Design the place on a training robot's shelf where a gripper sets down an upright plastic cylinder, 24 mm in diameter and 39 mm high. The gripper may arrive up to 3 mm off centre, and the cylinder must end within 0.5 mm of it. The shelf is 46 mm wide and 10 mm thick, with one M5 thread through it on the nest's axis. The fingers hold the cylinder from 17 mm above its base upwards. Students may drive the arm down onto the nest with 1.1 kN. It is used indoors, and 100 are made a year.

The cylinder has to find its own way in, so the nest is a funnel over a short bore. The pocket is 25 mm across, which leaves 0.5 mm a side, and 6 mm deep. Its upper 4 mm is a 45 degree lead-in that opens to 33 mm, so a part 3 mm off centre still lands on the slope. The rim stays 11 mm below the fingers.

I turn it from acetal rod, which slides well against the plastic cylinder and doesn't scratch it. A 44 mm outside diameter fits the 46 mm shelf.

One countersunk M5 screw in the pocket's floor holds it. The floor is 4 mm thick, because the countersink takes 2.85 mm, and the head then lies flush with it. That makes the nest 10 mm high. Spread over its base, 1.1 kN is below 1 MPa.

The model, in CadQuery:

```python
"""Low nest."""

import cadquery as cq

CLEARANCE = {3: 3.4, 4: 4.5, 5: 5.5, 6: 6.6, 8: 9}
SINK = 2.24  # ISO 10642 head, in diameters
NEST_D = 44
LOW_NEST = (10, 6)
SEAT_D = 25
NEST_LEAD = 4


def nest(size, m):
    high, deep = size
    body = (
        cq.Workplane("XY")
        .circle(NEST_D / 2)
        .extrude(high)
        .faces("<Z").edges().chamfer(0.5)
        .faces(">Z").edges().chamfer(0.8)
    )
    # seat with its lead-in
    body = (
        body.faces(">Z").workplane(origin=(0, 0, high))
        .hole(SEAT_D, deep)
        .faces(">Z").edges(cq.selectors.RadiusNthSelector(0)).chamfer(NEST_LEAD)
    )
    # countersunk screw in the seat floor
    return (
        body.faces(">Z").workplane(offset=-deep, origin=(0, 0, high))
        .cskHole(CLEARANCE[m], SINK * m, 90)
    )


result = nest(LOW_NEST, 5)
```
